- Sits between two servos in a robot's arm: one twists the arm, the next bends the elbow.
- Datum: elbow axis, along y, at the middle of the elbow servo; z points up the arm, in mm.
- Twist servo: horn face at z 19, collar 7.9 across and 1.2 high, four M2 threads on a 14 mm circle about z.
- Elbow servo: 40 high along y. A horn of the same pattern has its face at 26 from the middle; at the other end a pivot boss stands out 4.4, and its 3 mm screw runs in a flanged bearing, 8 across.
- The forearm turns ±90°; toward the upper arm it reaches at most 15.7 from the axis.
- The arm should stay short, for the sake of the shoulder.
- Load: 1.47 N m from either servo at stall.
- The same piece must serve both arms; 400 a year.

A plain U does it: a web on the twist horn and a cheek at each end of the elbow servo. It is laser cut from 1.5 mm aluminium 5052 and bent twice.

With the horn face at z 19 the web's inner face is at 17.5. That leaves 1.8 mm over the forearm's sweep, and at least 0.2 mm under the heads of the M2 screws, which stand 1.6 mm into the fork.

The cheeks are 52 mm apart. Servo, boss, horn and collar measure 40 + 4.4 + 6 + 1.2 = 51.6 mm, so the fork slides on sideways and then moves onto the collar, without being sprung open. The bearing goes in last, from outside. Both cheeks have the same reamed 8.02 mm hole and four screw holes, so horn and bearing can change sides.

Each cheek tapers from 24 mm at the web to a nose of 11 mm radius. At its root a stalled elbow asks 1470 / (1.5 × 24² / 6) = 10 MPa. The web has more to bear: between the elbow horn's cheek and the twist horn the same torque twists it, with 3 × 1470 / (24 × 1.5²) = 82 MPa of shear. In the H32 temper the sheet yields in shear at about 193 / √3 = 111 MPa, so the web holds, with a third in hand.

The model, in CadQuery:

```python
"""Elbow fork."""

import math
import cadquery as cq

T = 1.5
M2_CLEAR = 2.4
SERVO_H = 40
HORN_TOP = 6
HORN_PCD = 14
HORN_CLEAR = 8
BEARING_SEAT = 8.02  # reamed: the bearing slips in by hand, and its flange and the pivot screw keep it there
LEAD_IN = 0.3  # chamfer at the mouth of each bearing seat
FORK_IN = SERVO_H / 2 + HORN_TOP  # half the span between a fork's cheeks
FORK_OUT = FORK_IN + T
NOSE_R = 11
ELBOW_FORK_H = 19
ELBOW_FORK_W = 24


def horn_pattern(plane, centre=BEARING_SEAT):
    """Seat for the bearing or for the collar of a 25T disc horn, and that horn's four holes."""
    return (
        cq.Workplane(plane)
        .circle(centre / 2)
        .polarArray(HORN_PCD / 2, 0, 360, 4)
        .circle(M2_CLEAR / 2)
        .extrude(2 * FORK_OUT, both=True)
    )


def block(width, half_span, top, bottom, radius):
    """A block from z = bottom to z = top, rounded along its two upper edges."""
    return (
        cq.Workplane("XY", origin=(0, 0, bottom))
        .box(width, 2 * half_span, top - bottom, centered=(True, True, False))
        .edges("|X and >Z")
        .fillet(radius)
    )


def cheek(top, width, nose, height):
    """A fork's outline from v = top down round its pivot: tapered, and straight from top up to height."""
    lean = math.atan2(top, width / 2) - math.acos(nose / math.hypot(top, width / 2))
    u, v = nose * math.cos(lean), nose * math.sin(lean)
    return (
        cq.Workplane("XZ")
        .moveTo(u, v)
        .lineTo(width / 2, top)
        .lineTo(width / 2, height)
        .lineTo(-width / 2, height)
        .lineTo(-width / 2, top)
        .lineTo(-u, v)
        .threePointArc((0, -nose), (u, v))
        .close()
        .extrude(2 * FORK_OUT, both=True)
    )


height = ELBOW_FORK_H
width = ELBOW_FORK_W
nose = NOSE_R

# The bent strap, with its legs left long for the outline to trim
strap = block(width, FORK_OUT, height, -2 * nose, 2 * T).cut(
    block(2 * width, FORK_IN, height - T, -3 * nose, T)
)

part = (
    strap.intersect(cheek(height - 2 * T, width, nose, height))
    .cut(horn_pattern("XY", centre=HORN_CLEAR))
    .cut(horn_pattern("XZ"))
)

# Lead-in of the bearing seats, on the outside of the cheeks
result = (
    part.faces("<Y or >Y")
    .edges("%CIRCLE")
    .edges(cq.selectors.RadiusNthSelector(1))
    .chamfer(LEAD_IN)
)
```
